- Job: cover the top of a small drone, hold its slide-in battery and shield its camera.
- Datum: deck surface z = 23, centre of the motors, y forward.
- Deck holes: M2 at (±27.3, 0), screwed from above into threads 2 mm below the deck; M2 at (±9.6, 33), screwed from below; locating holes 1.5 mm at (±12.5, −5).
- Battery: 20 mm wide, 17 mm high, top edges rounded 1 mm. It slides forward on a pad at z = 23.2. Two side catches spring out behind an edge near y = −4, and a top catch needs a gate.
- An XT30 plug, 10.2 x 9.5 x 5.2 mm, sits at y = 26.8, z = 36.2 and meets the pack.
- Camera: 16.9 mm wide over its screws, looks out forward of y = 48 and floats 0.7 mm. Its mount spreads to x = ±15.5 below z = 29.8, ahead of y = 39.5.
- Load: 50 N on the roof. Top limit z = 50.
- 15,000 a year, in a simple mould.

A fall on the roof wants toughness, so I mould it in PC with 1.1 mm walls. The core rises through the open underside and also forms the side windows and the chin opening, so no slide is needed.

The body is a faceted tunnel. Its ceiling is at z = 40.4, which leaves the pack 0.2 mm. A thicker collar at the rear has pockets inside; the catches lock behind its 3 mm rear wall. The gate above it brings the top to z = 44.5.

A box under the roof holds the XT30 plug. Barbs keep the plug from dropping, and the box's rear face stops the pack. Formed by the core alone, the barbs would lock the part on it: each would be a 0.26 mm undercut, and the box's walls cannot spread with the core's steel on both sides. So the roof has a 1.5 x 5.8 mm slot over each barb, and the wall above the barb is drafted 1° to open upward: steel from above forms the barb's upper face. This steel meets the core on faces that lean 3°, and leaves the wall about 1 mm thick.

Two wings reach out to the side screws, with 1.2 mm of plastic under each head. The front screws form their own thread in posts 3.7 mm thick at the deck, engaging 4 mm. Short pegs locate the canopy before it is screwed down.

The nose opens 19.1 mm wide just above the chin opening and 18.5 mm at its top. The floating camera sweeps 18.3 mm, so it just stays clear.

CAD program (CadQuery, mm):

```python
"""Canopy."""

import math
import cadquery as cq

WALL = 1.1
DRAFT = 1
PIN_DRAFT = 0.6
FAR = 80  # past the end of any piece
PLATE_Z, PLATE_T = 21, 2
DECK_Z = PLATE_Z + PLATE_T
SIDES = (1, -1)
M2_LOOSE = 2.4
M2_PILOT = 1.7
HEAD_BORE = 3.9
PYLON_X = 27.3
CANOPY_SCREWS = [(side * 9.6, 33) for side in SIDES]
PEGS, PEG_D, PEG_H = [(side * 12.5, -5) for side in SIDES], 1.3, 1.4
REAR_Y, CREASE_Y, BROW_Y = -6.6, 29.8, 48
ROOF_Z, BROW_Z = 41.5, 38.25
SKIRT_X, SHOULDER, RIDGE_X = 12.2, (11.5, 40), 9.8
NOSE_TOP, NOSE_TIP, NOSE_SIDE = (9.6, 51.2, 37.65), (9.9, 57.5, 29.8), (10.95, 54.7, 30.3)
NOSE_OPENING, NOSE_DRAFT = 9.8, 2  # half width at the deck; the nose's edges stand up to 0.5 narrower, and the camera still has 0.8 each way
SIDE_WINDOW = [(9.3, DECK_Z), (9.6, 28.4), (25.5, 28.4), (30.8, DECK_Z)]
CHIN = [(39.2, DECK_Z), (39.6, 30.6), (FAR, 30.6), (FAR, DECK_Z)]
COLLAR = [(10, REAR_Y), (12.3, REAR_Y), (14, -5.4), (14, 7.4), (12.1, 8.8), (10, 8.8)]
COLLAR_TOP, COLLAR_EDGE = 42.3, 0.3
LATCH_WAY = (12.8, -3.6, 6.4, 39.8)  # half width, rear, front, top
GATE_BASE, GATE_TOP, HEIGHT = (7.7, -6.25, -1.5), (4.85, -5.7, -4.6), 44.5  # half width, rear, front
GATE_MOUTH = (6.2, 42, 7.6, -2)  # half width and height of the lead-in; half width and end at the ceiling
BAND_H, BAND, BAND_AT_BROW = 0.4, (3.7, 7.7), (3.9, 5.5)
OVAL, OVAL_R, OVAL_Y = (4.1, 12.5), 1.8, 13.5
ROOF_SLOT, ROOF_SLOT_R, ROOF_SLOT_AT = (2.1, 14), 0.6, (8, 10.8)
WING = [(11.5, 29.5, 5.4, 6.4), (14.3, 29, 5, 9.2), (21.5, 27.7, 3.6, 4.7), (31, 25.2, 2.1, 3), (31.9, 24.95, 1.95, 2.85)]  # x, top, half width at top and deck
WING_LAND = 0.9  # upright, under the bevel of the tip
WING_POCKET, WING_POCKET_R, WING_POCKET_X = (3.6, 6), 0.4, 15.8
WING_CORE = [[(18.6, 5), (21.5, 3.5), (24.3, 3.1)], [(18.8, 3.6), (21.5, 2.8), (24.1, 2.3)]]
WING_CORE_TOP, WING_SEAT_Z = 25.9, 24.2
POST_D, POST_HOLE_DEPTH = 4.1, 9
XT30, XT30_AT = (10.2, 9.5, 5.2), (26.8, 36.2)  # seat of an XT30U-M plug, which clips in from below, and the y and z of its middle
XT30_MOUTH, XT30_BARB, XT30_BARB_H = (9.2, 4.4), 0.25, 0.8  # lips round the mouth and the solder cups take the pack's push and pull
BARB_SLOT = [(33.8, 4.25, 5.2, 2.45), (COLLAR_TOP, 3.8, 5.35, 2.9)]  # z, inner and outer x, half length: leans 1 degree on the box's wall and 3 where steel meets the core


def whole(half):
    """An outline from its right half."""
    return [*half, *[(-x, y) for x, y in reversed(half)]]


def level(z):
    return cq.Workplane("XY", origin=(0, 0, z))


def span(half_width, rear, front):
    return whole([(half_width, rear), (half_width, front)])


def rounded(width, length, radius):
    return cq.Sketch().rect(width, length).vertices().fillet(radius)


def loft(sections):
    """A straight-sided solid through outlines of 3D points."""
    wires = [cq.Wire.makePolygon([cq.Vector(*p) for p in points], close=True) for points in sections]
    return cq.Workplane(obj=cq.Solid.makeLoft(wires, True))


def facet(a, b, c):
    """The plane through three points that run anticlockwise as seen from outside."""
    a, b, c = cq.Vector(a), cq.Vector(b), cq.Vector(c)
    return cq.Plane(origin=a, normal=(b - a).cross(c - a))


def outside(plane, inset=0.0):
    """All that lies beyond a plane."""
    return cq.Workplane(plane).workplane(offset=-inset).rect(4 * FAR, 4 * FAR).extrude(2 * FAR)


def hood(inset=0.0):
    """The faceted body of the canopy; with an inset, the battery tunnel and the nose inside it."""
    skirt, shoulder, ridge = (SKIRT_X, CREASE_Y, DECK_Z), (SHOULDER[0], CREASE_Y, SHOULDER[1]), (RIDGE_X, CREASE_Y, ROOF_Z)
    behind, left = cq.Vector(0, -1, 0), cq.Vector(-1, 0, 0)
    facets = [facet(skirt, shoulder, cq.Vector(skirt) + behind), facet(skirt, NOSE_SIDE, shoulder),
              facet(shoulder, ridge, cq.Vector(shoulder) + behind), facet(shoulder, NOSE_TOP, ridge),
              cq.Plane(origin=(0, 0, ROOF_Z)), facet(ridge, (RIDGE_X, BROW_Y, BROW_Z), cq.Vector(ridge) + left),
              facet(NOSE_TOP, NOSE_SIDE, NOSE_TIP), facet(NOSE_TOP, NOSE_TIP, cq.Vector(NOSE_TOP) + left)]
    rear = -FAR if inset else REAR_Y
    body = (
        level(DECK_Z)
        .polyline([(0, rear), (FAR, rear), (FAR, FAR), (0, FAR)])
        .close()
        .extrude(HEIGHT - DECK_Z)
    )
    if not inset:
        body = body.cut(outside(cq.Plane(origin=(0, REAR_Y, DECK_Z), normal=(0, -1, math.tan(math.radians(DRAFT))))))
    for plane in facets:
        body = body.cut(outside(plane, inset))
    return body.mirror("YZ", union=True)


def plug_seat():
    """A pocket under the roof for the aircraft's XT30 plug. Its rear face stops the battery."""
    (width, length, height), (y, z) = XT30, XT30_AT
    under, rim = z - height / 2, z - height / 2 - XT30_BARB_H
    rise = ROOF_Z - rim
    spread = 2 * rise * math.tan(math.radians(PIN_DRAFT))
    seat = (
        level(ROOF_Z)
        .center(0, y)
        .rect(width + 2 * WALL + spread, length + 2 * WALL + spread)
        .extrude(-rise, taper=PIN_DRAFT)
    )
    pocket = level(rim).center(0, y).rect(width + 0.15, length + 0.15).extrude(rise, taper=PIN_DRAFT)
    mouth = (
        cq.Workplane("XZ")
        .polyline(whole([(XT30_MOUTH[0] / 2 + 0.1, rim), (XT30_MOUTH[0] / 2, z + XT30_MOUTH[1] / 2)]))
        .close()
        .extrude(-FAR)
    )
    # A rib over the plug, and a barb under each side
    rib = (
        cq.Workplane("XZ", origin=(0, y, 0))
        .polyline(span(WALL / 2, z + height / 2, ROOF_Z))
        .close()
        .extrude(length / 2 + 0.1, both=True)
    )
    wall = (width + WALL) / 2
    barbs = (
        cq.Workplane("XZ", origin=(0, y, 0))
        .polyline([(width / 2 + 0.1, rim), (wall, rim), (wall, under + XT30_BARB), (width / 2 + 0.1, under + XT30_BARB), (width / 2 + 0.05 - XT30_BARB, under)])
        .close()
        .extrude(length / 4, both=True)
        .mirror("YZ", union=True)
    )
    return seat.cut(pocket).cut(mouth).union(rib).union(barbs)


def canopy_room():
    """All that is hollow or cut away from below."""
    room = hood(WALL)
    # Ways for the battery's side latches, and the lead-in under the gate
    room = room.union(
        level(DECK_Z).polyline(span(*LATCH_WAY[:3])).close().extrude(LATCH_WAY[3] - DECK_Z, taper=DRAFT)
    )
    top_x, top_z, ceiling_x, end = GATE_MOUTH
    room = room.union(loft([
        [(x, y, z) for x, y in span(*plan)]
        for z, plan in ((ROOF_Z - WALL, (ceiling_x, -FAR, end)), (top_z, (top_x, -FAR, REAR_Y + WALL)))
    ]))
    # Side windows, the chin over the dampers, and the camera's opening
    for opening in (SIDE_WINDOW, CHIN):
        room = room.union(cq.Workplane("YZ").polyline(opening).close().extrude(FAR, both=True))
    room = room.union(
        level(DECK_Z)
        .polyline(span(NOSE_OPENING, BROW_Y - 0.9, FAR))
        .close()
        .extrude(ROOF_Z - WALL - DECK_Z, taper=NOSE_DRAFT)
    )
    room = room.cut(plug_seat())
    # Posts for the front screws
    room = room.cut(
        level(ROOF_Z)
        .pushPoints([(x + math.copysign(POST_D / 2, x), y) for x, y in CANOPY_SCREWS])
        .slot2D(2 * POST_D, POST_D)
        .extrude(DECK_Z - ROOF_Z, taper=PIN_DRAFT)
    )
    room = room.union(
        level(DECK_Z).pushPoints(CANOPY_SCREWS).circle(M2_PILOT / 2).extrude(POST_HOLE_DEPTH, taper=PIN_DRAFT)
    )
    core = loft([
        [(x, y, z) for x, y in plan] + [(x, -y, z) for x, y in reversed(plan)]
        for z, plan in zip((DECK_Z, WING_CORE_TOP), WING_CORE)
    ])
    return room.union(core).union(core.mirror("YZ"))


# Wing
wing = loft([
    [(x, y, z) for y, z in whole([(base_half, DECK_Z), (top_half, top)])]
    for x, top, top_half, base_half in WING
])
(x, z, *_), (tip, *_) = WING[-2:]
wing = wing.cut(outside(facet((tip, 0, DECK_Z + WING_LAND), (tip, 1, DECK_Z + WING_LAND), (x - 0.1, 0, z))))
wing = wing.cut(
    level(WING[0][1])
    .center(WING_POCKET_X, 0)
    .placeSketch(rounded(*WING_POCKET, WING_POCKET_R))
    .extrude(DECK_Z + WALL - WING[0][1], taper=DRAFT)
)
wing = (
    wing.copyWorkplane(level(WING[0][1]))
    .pushPoints([(PYLON_X, 0)])
    .cboreHole(M2_LOOSE, HEAD_BORE, WING[0][1] - WING_SEAT_Z)
)
# Collar
collar = (
    level(DECK_Z)
    .polyline(COLLAR)
    .close()
    .extrude(COLLAR_TOP - DECK_Z, taper=DRAFT)
    .faces(">Z")
    .edges()
    .chamfer(COLLAR_EDGE)
)
# Raised band along the roof
band = loft([
    [(inner - BAND_H, y, z - BAND_H), (outer + BAND_H, y, z - BAND_H), (outer - BAND_H, y, z + BAND_H), (inner + BAND_H, y, z + BAND_H)]
    for y, z, (inner, outer) in ((GATE_TOP[1], ROOF_Z, BAND), (CREASE_Y, ROOF_Z, BAND), (BROW_Y + 0.5, BROW_Z - 0.1, BAND_AT_BROW))
])
side = wing.union(collar).union(band)

canopy = hood().union(side).union(side.mirror("YZ"))
# Gate for the battery's top catch
canopy = canopy.union(loft([
    [(x, y, z) for x, y in span(*plan)]
    for z, plan in ((ROOF_Z - 0.2, GATE_BASE), (HEIGHT, GATE_TOP))
]))
canopy = canopy.cut(canopy_room())
roof_openings = [((0, OVAL_Y), rounded(*OVAL, OVAL_R))]
roof_openings += [((way * ROOF_SLOT_AT[0], ROOF_SLOT_AT[1]), rounded(*ROOF_SLOT, ROOF_SLOT_R)) for way in SIDES]
for at, opening in roof_openings:
    canopy = canopy.cut(
        level(COLLAR_TOP).center(*at).placeSketch(opening).extrude(SHOULDER[1] - COLLAR_TOP, taper=DRAFT)
    )
# A slot over each of the plug's barbs, for the steel from above that forms its upper face
barb_slot = loft([
    [(x, XT30_AT[0] + y, z) for x, y in ((near, -half), (far, -half), (far, half), (near, half))]
    for z, near, far, half in BARB_SLOT
])
canopy = canopy.cut(barb_slot).cut(barb_slot.mirror("YZ"))
peg = cq.Solid.makeCone(PEG_D / 2 - 0.15, PEG_D / 2, PEG_H)
for x, y in PEGS:
    canopy = canopy.union(cq.Workplane(obj=peg.moved(cq.Location(cq.Vector(x, y, DECK_Z - PEG_H)))))

result = canopy
```
